This is the core of a wheel that throws tennis balls. z = 0 is the wheel's mid-plane, and z points away from the motor.

1. The motor's rotating face lies at z = -8. It has a 10 mm spigot, 5.5 mm long, and four M4 threads on a 30 mm circle. The motor's 50 mm body reaches back from there inside the wheel.
2. On the other side sits a support axle with a 39 mm flange, held by the same four screws. It needs at least 1.5 mm of the spigot to centre on.
3. A rubber tread, 100 mm outside, 97.6 mm in its hollow middle and 45 mm wide, is bonded round the core. It needs at least 4 mm of rubber.
4. Speed: up to 8,000 rpm. Each ball loads the tread with 545 N.
5. The motor must be able to shed heat through the wheel.
6. 16,000 a year.

The motor sits inside the wheel, so the core is a rim on a thin web set off-centre. At 16,000 a year that is a die casting, in A380, parted in the middle of the web.

The rim is 88 mm across at the web, which leaves nearly 5 mm of rubber at the hollow, and 43 mm wide, so the tread can wrap its ends. Its wall is 4 mm at the web and thins to 2.5 and 3.4 mm at the ends, because the faces are drafted to leave the die. Inside, at least 80 mm is free round the 50 mm motor.

The web is 3.5 mm thick, from z = -8 to -4.5. That leaves 2 mm of the spigot for the axle. The 10 mm bore is drilled and reamed after casting, since a cast hole would not run true at 8,000 rpm. The four screw holes are cast with draft. Eight 12 mm holes on a 58 mm circle let air reach the motor.

CAD program (CadQuery, mm):

```python
"""Wheel hub. z points away from the motor."""

import math
import cadquery as cq

M4_CLEAR = 4.5
WHEEL_W = 45
HUB_D, HUB_WALL, HUB_WEB = 88, 3, 3.5
PLATE_Y = 43
MOTOR_L = 35
MOTOR_PCD = 30
MOTOR_SPIGOT = 10


def polar(r, angle, centre=(0, 0)):
    return centre[0] + r * math.cos(math.radians(angle)), centre[1] + r * math.sin(math.radians(angle))


def post(at, way, d, length, draft=0.0):
    """A boss, pin or hole that starts at d across and narrows by the draft."""
    end = d / 2 - length * math.tan(math.radians(draft))
    return cq.Solid.makeCone(d / 2, end, length, cq.Vector(*at), cq.Vector(*way))


DOWN = (0, 0, -1)
MOTOR_SCREWS = [polar(MOTOR_PCD / 2, 45 + 90 * k) for k in range(4)]
HUB_SEAT = MOTOR_L - PLATE_Y  # the web's face that lies on the motor, from the wheel's middle
HUB_W = WHEEL_W - 2

r, face, lean = HUB_D / 2, HUB_SEAT + HUB_WEB, math.tan(math.radians(1.5))
mid = HUB_SEAT + HUB_WEB / 2
hub = (
    cq.Workplane("XZ")
    .polyline([
        (MOTOR_SPIGOT / 2, HUB_SEAT),
        (r - HUB_WALL - 1, HUB_SEAT),
        (r - HUB_WALL - 1 + (HUB_W / 2 + HUB_SEAT) * lean, -HUB_W / 2),
        (r - (HUB_W / 2 + mid) * lean * 0.6, -HUB_W / 2),
        (r, mid),
        (r - (HUB_W / 2 - mid) * lean * 0.6, HUB_W / 2),
        (r - HUB_WALL - 1 + (HUB_W / 2 - face) * lean * 1.6, HUB_W / 2),
        (r - HUB_WALL - 1, face),
        (MOTOR_SPIGOT / 2, face),
    ])
    .close()
    .revolve(360, (0, 0, 0), (0, 1, 0))
    .edges(cq.selectors.RadiusNthSelector(1))  # where the web meets the rim
    .fillet(1.5)
)

screw_hole = post((0, 0, face), DOWN, M4_CLEAR + 0.4, HUB_WEB, 3)
hub = hub.cut(cq.Workplane("XY").pushPoints(MOTOR_SCREWS).eachpoint(lambda loc: screw_hole.moved(loc)))

cooling_hole = post((0, 0, face), DOWN, 12, HUB_WEB, 5)
hub = hub.cut(cq.Workplane("XY").polarArray(29, 22.5, 360, 8).eachpoint(lambda loc: cooling_hole.moved(loc)))  # cooling holes

result = hub
```
